To set a new code on an opened cable lock, the rider turns this collar a quarter turn by hand. It turns on an 11.75 mm tube, between the last number dial at the datum plane and a fixed ring at 5.8 mm, and must keep the dial, which has an 18.85 mm opening, from sliding off. It surrounds a cam ring 17.2 mm across that slides but cannot turn. The cam's posts reach 4.5 mm and leave two free arcs, 36° to 144° and 216° to 324° from the lock's teeth. In each arc a ramp climbs from 1.5 mm to a flat at 4.0 mm, between about 60° and 120°. The collar must drive the cam back 2.3 mm against a spring of up to 11 N. The teeth, 4 mm wide and 7.9 mm high, pass through it only in its rest position. Shut, it transmits a 1 kN pull from the posts to the fixed ring, inside a 21 mm cover. It gets wet; 100,000 are needed a year.

A cup shape suits the task: its web takes the pull and its wall gives the fingers something to turn. It is die cast in zinc, with one core for the hollow and the riders, and coated black.

The collar is 20.6 mm across, which fits the cover and overlaps the dial's opening. Round it run 24 flutes, about 0.4 mm deep, for grip. The web is 1.3 mm thick and lies between the cam's posts and the fixed ring, so the pull crosses it in compression.

Two riders, each 16° wide, hang from the web at 45° and 225°. Their undersides are at 1.7 mm, so reaching the flats at 4.0 mm moves the cam 2.3 mm. The free arcs leave 1° of play at each end of the quarter turn.

A passage 5.2 mm wide lets the teeth through. Turned by 90°, the web covers the tube's slot and the pin cannot enter.

The part in FreeCAD (millimetres):

```python
"""Reset collar."""

import math

import FreeCAD as App
import Part
from FreeCAD import Vector

PLAY, RING_BORE = 0.25, 12  # running fits, and the bore of all that goes over the tube
TOOTH_TOP = 7.9
PASSAGE_W = 5.2
RESET_TURN = 90
CAM_D = 17.2
CAM_T = 1.5
CAM_POST = 3
RIDER_ARC, RIDER_GAP = 16, 0.2  # at rest the riders hang free, and the posts carry the pull
COLLAR_D, COLLAR_WEB, FLUTES = 20.6, 1.3, 24
COLLAR_L = CAM_T + CAM_POST + COLLAR_WEB
DRAFT = 1.2
CORE_DRAFT = 2.5

ORIGIN, AXIS = Vector(0, 0, 0), Vector(0, 0, 1)


def keyhole(passage, z, grow=0.0, bore=RING_BORE):
    """The opening that goes over the tube and the teeth."""
    r = bore / 2 + grow
    side = passage / 2 + grow
    tip = TOOTH_TOP + 0.3 + grow
    corner = 0.5 + grow
    x = math.sqrt(r**2 - side**2)
    bulge = corner * (1 - math.sqrt(0.5))
    a = Vector(x, -side, z)
    b = Vector(tip - corner, -side, z)
    c = Vector(tip, -side + corner, z)
    d = Vector(tip, side - corner, z)
    e = Vector(tip - corner, side, z)
    f = Vector(x, side, z)
    curves = [
        Part.LineSegment(a, b),
        Part.Arc(b, Vector(tip - bulge, -side + bulge, z), c),
        Part.LineSegment(c, d),
        Part.Arc(d, Vector(tip - bulge, side - bulge, z), e),
        Part.LineSegment(e, f),
        Part.Arc(f, Vector(-r, 0, z), a),
    ]
    return Part.Wire([curve.toShape() for curve in curves])


def sector(diameter, arc, z):
    """A slice of a disc, cut short inside the bore."""
    x = diameter / 2 * math.cos(math.radians(arc / 2))
    y = diameter / 2 * math.sin(math.radians(arc / 2))
    points = [(x / 3, -y / 3), (x, -y), (x, y), (x / 3, y / 3), (x / 3, -y / 3)]
    return Part.Face(Part.makePolygon([Vector(px, py, z) for px, py in points]))


inset = COLLAR_L * math.tan(math.radians(DRAFT))
collar = Part.makeCone(COLLAR_D / 2, COLLAR_D / 2 - inset, COLLAR_L)
flute = Part.makeCone(0.8, 0.8 + inset, COLLAR_L, Vector(COLLAR_D / 2 + 0.4, 0, 0))
collar = collar.cut([flute.rotated(ORIGIN, AXIS, i * 360 / FLUTES) for i in range(FLUTES)])
collar = collar.rotated(ORIGIN, AXIS, 180 / FLUTES)

core_r = CAM_D / 2 + PLAY
core_h = COLLAR_L - COLLAR_WEB
core = Part.makeCone(core_r, core_r - core_h * math.tan(math.radians(CORE_DRAFT)), core_h)
collar = collar.cut(core)

# Two riders run up the cam ring's ramps
rider = sector(CAM_D + 1, RIDER_ARC, CAM_T + RIDER_GAP).extrude(
    Vector(0, 0, CAM_POST - RIDER_GAP)
)
for turn in (0, 180):
    collar = collar.fuse(rider.rotated(ORIGIN, AXIS, 90 - RESET_TURN / 2 + turn))

# The opening widens towards the bottom
opening = Part.makeLoft(
    [
        keyhole(PASSAGE_W, COLLAR_L),
        keyhole(PASSAGE_W, 0, grow=inset),
    ],
    True,
    True,
)
collar = collar.cut(opening)

result = collar
Part.show(result)
```
